- Shields the sealed upper bearing of a paper mill's upright rotor from dust. It turns with the rotor over a fixed bearing cap, holds grease between them, and must never touch the cap.
- Datum: rotor axis, and the cap's flat top face.
- Shaft: neck, 60 mm diameter, so far with only the general tolerance of ±0.3 mm. The rotor's spider begins 9 mm above the datum.
- Cap: 120 mm outside diameter, with two ring ribs 3 mm wide and 4 mm high at mean radii of 35.5 and 43.5 mm.
- Grease comes out of the shaft level with the cap's top face.
- Assembly: from below, through a 124 mm bore in the rotor.
- Motion: 2,263 rpm. The bearing has 0.2 mm of end play, and belt pull shifts the rotor's top sideways by up to 0.16 mm (estimate, to be tested).
- 150 a year.

A rubbing seal would wear in paper dust, so this ring makes a labyrinth with the cap's ribs. Two grooves, each 4 mm wide and 4 mm deep, run over the 3 mm ribs. That leaves 0.5 mm on each side, against an estimated shift of 0.16 mm, and 1 mm above, against 0.2 mm of end play. Dust has to climb over both ribs through grease.

It is turned from S355 hollow bar, with bore, lower face and grooves in one chucking, because any runout would use up the 0.5 mm.

The ring drives nothing, so a press fit holds it without a key. The bore is 59.92 mm, 0.08 mm under the neck. Warmed by 150 K it grows by 60 x 0.000012 x 150 = 0.11 mm and slips on. With the neck as drawn, up to 0.3 mm off size, the ring could sit loose and drop on the cap, or not go on at all. Before it is made, the neck must be held to h6 (59.981 to 60 mm) and the bore to H7 (59.92 to 59.95 mm), which gives a grip of 0.03 to 0.08 mm. A 1 mm chamfer at the bore's upper edge leads it on to the neck.

The outside is 120 mm: it covers the whole cap and still passes the 124 mm bore with 2 mm all round. At 8 mm thick it fills the space under the spider and leaves 1 mm over the cap.

CAD program (FreeCAD, mm):

```python
"""Flinger. z = 0 is its lower face, 1 mm above the cap's flat top face; z points up."""

import FreeCAD as App
import Part
from FreeCAD import Vector

HOUSING_D = 120
FLINGER_T = 8
FLINGER_GRIP = 0.08
MAZE_RADII = (35.5, 43.5)
MAZE_RIB = (3, 4)
MAZE_PLAY = 0.5
NECK_D = 60


def ring(inner, outer, height, z=0):
    base = Vector(0, 0, z)
    return Part.makeCylinder(outer, height, base).cut(Part.makeCylinder(inner, height, base))


flinger = ring((NECK_D - FLINGER_GRIP) / 2, HOUSING_D / 2, FLINGER_T)
bore_edge = [
    e for e in flinger.Edges
    if isinstance(e.Curve, Part.Circle)
    and abs(e.CenterOfMass.z - FLINGER_T) < 0.001
    and e.Curve.Radius < NECK_D / 2
]
flinger = flinger.makeChamfer(1, bore_edge)
for r in MAZE_RADII:
    flinger = flinger.cut(ring(r - MAZE_RIB[0] / 2 - MAZE_PLAY, r + MAZE_RIB[0] / 2 + MAZE_PLAY, MAZE_RIB[1]))

result = flinger
Part.show(result)
```
